A folding aircraft leg hangs and turns on one cross pin, which must come out with hand tools when the leg is replaced. The pin passes through two aluminium cheeks with 3.00 mm holes; their outer faces are 11.2 mm apart and the slot between them is 6.08 mm wide. In that slot the leg's 6 mm tongue slides 6 mm along its own 3.03 mm wide slot, past the pin, and a rod with a 3.1 mm eye hangs on the pin's middle. The rod runs in a 4.6 mm bore down the tongue, so the tongue bears on the pin only at its two sides. A hard landing puts 780 N across it. It lives in dust and wet grass. Four to an aircraft, 8,000 a year.

Shear is light: 780 N over two 2.97 mm sections is 56 MPa. Bending decides. With each half of the load acting within 2 mm of its support's middle, the stress stays below about 300 MPa, and the tongue's slot rubs on the same spot. So the pin is 420 stainless steel, turned and then hardened to 45 HRC, which resists both wear and rust.

At 2.97 mm it slides into the cheeks by hand. A head, 4.5 mm across and 0.8 high, stops it on one side. On the other, a groove 11.3 mm from the head and 0.55 mm wide takes a standard E-clip, 0.5 mm thick, which leaves 0.15 mm of end play over the cheeks. Pull the clip and the pin, and the leg comes off.

The pin runs 12.8 mm under its head, so almost 1 mm of steel stands behind the groove. Edges are chamfered 0.3 mm for easy entry.

The model, in build123d:

```python
"""Knee pin. Its head bears on z = 0; an E-clip behind the far cheek keeps it in."""

from math import acos, sin, tan
from build123d import *

CHEEK_OUT = 5.6
KNEE_PIN_D = 3
KNEE_PIN_PLAY = 0.03
KNEE_PIN_L = 12.8
KNEE_HEAD = (4.5, 0.8)
KNEE_EDGE = 0.3
KNEE_CLIP = (1.9, 4.5, 0.5)
KNEE_CLIP_AT = 2 * CHEEK_OUT + 0.1
CLIP_PLAY = 0.05
CUT = Mode.SUBTRACT


def outline(corners):
    """A flat face through corners (x, y) or (x, y, radius)."""
    if sum(a[0] * b[1] - b[0] * a[1] for a, b in zip(corners, corners[1:] + corners[:1])) < 0:
        corners = corners[::-1]
    spots, bends, edges = [Vector(c[0], c[1]) for c in corners], [], []
    for k, p in enumerate(spots):
        r = corners[k][2] if len(corners[k]) > 2 else 0
        a, b = (spots[k - 1] - p).normalized(), (spots[(k + 1) % len(spots)] - p).normalized()
        half = acos(a.dot(b)) / 2
        bends.append((p + a * r / tan(half), p + (a + b).normalized() * (r / sin(half) - r), p + b * r / tan(half)) if r else (p, p, p))
    for (start, middle, end), following in zip(bends, bends[1:] + bends[:1]):
        if (start - end).length > 1e-6:
            edges.append(Edge.make_three_point_arc(start, middle, end))
        if (following[0] - end).length > 1e-6:
            edges.append(Edge.make_line(end, following[0]))
    return Face(Wire(edges))


def turned(profile, mode=Mode.ADD):
    """Feature: a profile of (radius, z) revolved about z."""
    revolve(Plane.XZ * outline(profile), Axis.Z, mode=mode)


r, (head, high), (groove, _, thick) = (KNEE_PIN_D - KNEE_PIN_PLAY) / 2, KNEE_HEAD, KNEE_CLIP
with BuildPart() as p:
    turned([(0, -high), (head / 2 - KNEE_EDGE, -high), (head / 2, KNEE_EDGE - high), (head / 2, 0), (r, 0),
            (r, KNEE_PIN_L - KNEE_EDGE), (r - KNEE_EDGE, KNEE_PIN_L), (0, KNEE_PIN_L)])
    turned([(groove / 2, KNEE_CLIP_AT), (head, KNEE_CLIP_AT), (head, KNEE_CLIP_AT + thick + CLIP_PLAY), (groove / 2, KNEE_CLIP_AT + thick + CLIP_PLAY)], CUT)

result = p.part
```
